On a robot's sprocket axle a toothed plate sits next to a ball bearing, and this ring keeps them apart. Along the 30 mm axle, the toothed plate's face is at 0 and the bearing's at 5.5.

The plate has a 36 mm bore, with a keyway that reaches 21.3 mm from the centre. The axle is 36 mm thick in there and steps down to 30 mm just 0.2 mm inside the plate's face, where the key ends too. The ring must also stop the key from creeping out. The bearing is 30 x 62 x 16; its turning inner ring ends at 40 mm diameter, and the seal beside it must not be touched.

Sideways thrust in a turn is at most 1150 N. The plates are cut from stock whose thickness varies by a few tenths, and the gap of 5.5 varies with it. Mud and water reach the place. 800 a year.

The two sides ask for different diameters. Toward the toothed plate the ring must cover a keyway that reaches 21.3 mm out, so it is 46 mm across there, 23 mm from the centre. Toward the bearing it must stay inside 40 mm, so it steps down to 38. The larger part is made 4.5 mm thick, of which 4 remain beside a plate of full size, and the step is 1.5 mm high, which holds it off the seal.

On the smaller face, between the bearing's 1 mm corner and the ring's own chamfer, 1150 N spreads over about 290 mm², 4 MPa, so strength decides nothing. I choose 303 stainless because it turns easily and needs no plating. That matters here, as the large face is turned down last to suit the measured plate, and a coating would be cut away.

The bore is 30.1 mm, which slides over the axle by hand.

A thin plate decides the length and the shape of the large face. A ring 5.5 mm long has nothing to spare, so a plate 0.3 mm under size leaves it 0.3 mm of play. A longer ring alone does not cure that, as the axle's step and the key then stand 0.1 mm proud of the plate and hold a flat face off it. So the ring is made 6 mm long, and its large face has a recess 44 mm across and 1 mm deep, which clears them both. The rim that remains is turned down to suit the plate, by 0.5 mm for one of full size and by 0.2 mm for one 0.3 mm under. It carries 1150 N at about 8 MPa, and the key can creep 0.7 mm at most.

CAD program (build123d, mm):

```python
"""Sprocket collar. Holds a sprocket and its key on the axle, and bears on the inner ring only. Faced to suit the sprocket's plate"""

from build123d import *

LEAD = 0.5  # lead-in chamfer
SHAFT_TIGHT = 0.01
STAR_U = 26
STAR_T = 20
STAR_OUT = STAR_U + STAR_T
AXLE_BEARING_U = 51.5
B6006 = (30, 55, 13)
SPARE = 0.5  # stands below z = 0, the face of a plate of full size, and is turned off to suit
RECESS_D, RECESS = 44, 1  # clears the axle's step and the key, which stand proud of a thin plate


def half_section(*corners):
    """Half the section of a turned piece, from corners (diameter, z) or (diameter, z, chamfer)."""
    ring, points = [Vector(c[0] / 2, 0, c[1]) for c in corners], []
    for k, (corner, here) in enumerate(zip(corners, ring)):
        points += [here + (ring[n % len(ring)] - here).normalized() * corner[2] for n in (k - 1, k + 1)] if len(corner) > 2 else [here]
    return Face(Wire.make_polygon(points))


SHAFT_SEAT = B6006[0] + SHAFT_TIGHT

length = AXLE_BEARING_U - STAR_OUT
with BuildPart() as collar:
    revolve(half_section((SHAFT_SEAT + 0.1, RECESS - SPARE), (RECESS_D, RECESS - SPARE), (RECESS_D, -SPARE), (46, -SPARE), (46, 4, LEAD), (38, 4), (38, length, 0.3),
                         (SHAFT_SEAT + 0.1, length, 0.3)), Axis.Z)

result = collar.part
```
